Each side of a robot's plastic head has a round ear that also houses a loudspeaker.

- Head: an egg with a half width of 128 mm and a half length of 140 mm, wall 3 mm. The ear's axis runs straight out sideways, 12 mm from the centre along the egg's length. The wall has a 70 mm hole there.
- Loudspeaker: 50 mm across with a 3 mm rim, 16 mm deep in all. It is put in from the inner side, before the ear goes on the head, and faces outward.
- Grille: a steel disc 64 mm across and 0.8 mm thick, let in from outside.
- The ear must sit on the curved skin without a visible gap and cover the hole's edge.
- Load: the speaker's weight, and the odd knock.

240 are needed a year, and left and right should be the same piece.

The back has to follow an egg that curves differently along and across, which no lathe can cut. Printed in PA12 powder it costs nothing extra, and at 240 a year no mould is needed. The egg is symmetrical, so one shape serves both sides.

The ring is 90 mm across and covers the hole's edge by 10 mm. Its back is cut to the head's skin less 0.2 mm for glue. The flat face lies 135 mm from the head's middle, so the rim stands 11 to 18 mm proud, and an 11 mm radius softens it.

A spigot of 69.4 mm centres the ring in the hole. Inside it, a 50.3 mm pocket, 5 mm deep, centres the speaker's rim on a lip with a 44 mm opening. On the outer side a recess 64.4 mm wide and 1.5 mm deep sinks the grille below the face. Neither seat grips its part, so speaker and grille are both glued in.

The model, in build123d:

```python
"""Ear ring. z runs outward along the ear's axis, x along the egg's length.

The origin is level with the head's centre, and 12 mm from it along x.
"""

import functools
import math
from build123d import *

SIDES = LEFT, RIGHT = -1, 1
LOW = (Align.CENTER, Align.CENTER, Align.MIN)
GLUE = 0.2
HEAD_R = 128
HEAD_LONG = 140
HEAD_TILT = 45
EAR_OFF = 12
EAR_D = 90
EAR_FACE = 135
EAR_HOLE = 70
GRILLE_D = 64
SPEAKER_D, SPEAKER_H, SPEAKER_SEAT = 50, 16, 130


def sin(angle):
    return math.sin(math.radians(angle))


def cos(angle):
    return math.cos(math.radians(angle))


def rod(d, z0, z1, at=((0, 0),), mode=Mode.ADD, plane=Plane.XY):
    """Adds round bars along the plane's z to the piece that is being built."""
    with Locations(*(plane.location * Pos(x, y, z0) for x, y in at)):
        Cylinder(d / 2, z1 - z0, align=LOW, mode=mode)


def bore(d, z0, z1, at=((0, 0),), plane=Plane.XY):
    rod(d, z0, z1, at, Mode.SUBTRACT, plane)


@functools.cache
def egg(depth=0):
    """A ball, drawn out along the head's long axis, which leans back."""
    with BuildPart() as body:
        Sphere(HEAD_R - depth, rotation=(0, -HEAD_TILT, 0))
        scale(by=(1, 1, (HEAD_LONG - depth) / (HEAD_R - depth)), about=(0, 0, 0))
    return Solid(body.part.solid().rotate(Axis.Y, HEAD_TILT).wrapped)


EAR_AT = (EAR_OFF * sin(HEAD_TILT), EAR_OFF * cos(HEAD_TILT))


def ear_seat(side):
    """The ear's axis in the head; its x runs along the head's long axis."""
    return Plane((EAR_AT[0], 0, EAR_AT[1]), (sin(HEAD_TILT), 0, cos(HEAD_TILT)), (0, side, 0))


with BuildPart() as ear:
    rod(EAR_D, EAR_FACE - 30, EAR_FACE)
    fillet(ear.edges().group_by(Axis.Z)[-1], 11)
    add(ear_seat(LEFT).location.inverse() * egg(-GLUE), mode=Mode.SUBTRACT)
    rod(EAR_HOLE - 0.6, SPEAKER_SEAT - SPEAKER_H, SPEAKER_SEAT)  # spigot in the head
    bore(EAR_HOLE - 5, 0, SPEAKER_SEAT - 5)
    bore(SPEAKER_D + 0.3, 0, SPEAKER_SEAT)
    bore(SPEAKER_D - 6, 0, EAR_FACE)
    bore(GRILLE_D + 0.4, EAR_FACE - 1.5, EAR_FACE)

result = ear.part
```
